- Clamps a brass jet tip on the end of a rotor's tube, and lets the tip be turned and aimed until it is tight.
- Datum: the tube's end face; distances run outward.
- Tube: stainless steel 316. M14 × 1 thread, from −6 to 0, and behind it a neck of 12.6; a shoulder at −8 must stay clear. Body 20 mm across.
- Tip: collar 12.5 across, from 0 to 2.5; then a shank of 10.8. From 5.5 on, the shank has two flats that a spanner must hold while the cap is tightened.
- Tightening torque: 10 N m.
- Water at 250 bar acts on a circle of 8 mm under the tip.
- Sewage and grit. The cap comes off whenever a tip is changed.
- 60 a year.

At 250 bar the water lifts the tip with 50 mm² × 25 = 1.26 kN. Ten N m on M14 clamps with about 10 / (0.2 × 0.014) = 3.6 kN, and still with 2.4 kN if the dry threads rub harder, at 0.3 instead of 0.2, so the tip stays down.

The cap is 13 mm long. Its inner seat is 10 from the rear edge, which puts that edge at −7.5 with the tip clamped, 0.5 clear of the tube's shoulder. The lip over the collar is 3 thick and ends at 5.5, just where the tip's flats begin, so the aiming spanner gets its full grip. Its hole of 11 leaves the shank free to turn.

It is turned from bar of Nitronic 60 (UNS S21800), a stainless steel made to resist galling: drilled, tapped 8 deep and parted off, then coned from 20 down to 14 at the front. Two flats 18 apart take the tightening spanner and leave 2 mm of wall outside the thread.

The tube is 316, and a cap of 316 could seize on it: dry, that pair begins to gall at about 14 MPa, and the clamping presses the six turns in mesh with 3600 N / 136 mm² = 26 MPa. Nitronic 60 on 316 withstands about 260 MPa, so the cap needs no anti-seize paste. It is dearer than 316 and slower to cut, but a year's caps take only about a metre of bar. Its resistance to corrosion lies between those of 304 and 316, which is enough here. Grit can still score or jam any thread, so at the first fitting and at each change of tip both threads must be brushed clean.

The model, in build123d:

```python
"""Jet cap, of Nitronic 60 so that it doesn't gall on the tube. Z runs outward from its rear edge, which lies 7.5 behind the tube's end face once the tip is clamped."""

from build123d import *

M14_FINE = (14, 1, 13)
SWIVEL_D = 80
JET_D = 20
JET_CAP_AF = 18
JET_CAP_L, JET_CAP_STRAIGHT, JET_CAP_END_D, JET_CAP_THREAD_L, JET_CAP_SEAT = 13, 5, 14, 8, 10
TIP_D = 10.8
UP = (Align.CENTER, Align.CENTER, Align.MIN)


def contour(*corners, bore=False):
    """A turned contour as (diameter, z) from rear to front; a third number chamfers that corner."""
    face = 1000 if bore else -1000
    path = [(corners[0][0] + face, corners[0][1]), *corners, (corners[-1][0] + face, corners[-1][1])]
    points = []
    for before, (d, z, *size), after in zip(path, path[1:], path[2:]):
        for other in (before, after) if size else ():
            way = Vector((other[0] - d) / 2, other[1] - z).normalized() * size[0]
            points.append((d + 2 * way.X, z + way.Y))
        if not size:
            points.append((d, z))
    return points


def half_section(outside, bore=None, grooves=()):
    """The sketch of a turned piece, to revolve about Z. Grooves are (root diameter, from, to)."""
    bore = bore or [(0, outside[0][1]), (0, outside[-1][1])]
    with BuildSketch(Plane.XZ) as section:
        Polygon(*[(d / 2, z) for d, z in outside + bore[::-1]], align=None)
        for root, start, end in grooves:
            with Locations((root / 2, start)):
                Rectangle(SWIVEL_D, end - start, align=Align.MIN, mode=Mode.SUBTRACT)
    return section.sketch


JET_CAP_OUTSIDE = contour((JET_D, 0), (JET_D, JET_CAP_STRAIGHT), (JET_CAP_END_D, JET_CAP_L))
JET_CAP_HOLE = TIP_D + 0.2

bore = [(M14_FINE[0], 0), (M14_FINE[0], JET_CAP_THREAD_L), (M14_FINE[2], JET_CAP_THREAD_L), (M14_FINE[2], JET_CAP_SEAT), (JET_CAP_HOLE, JET_CAP_SEAT), (JET_CAP_HOLE, JET_CAP_L)]
with BuildPart() as cap:
    revolve(half_section(JET_CAP_OUTSIDE, bore), Axis.Z)
    Box(2 * JET_D, JET_CAP_AF, JET_CAP_L, align=UP, mode=Mode.INTERSECT)

result = cap.part
```
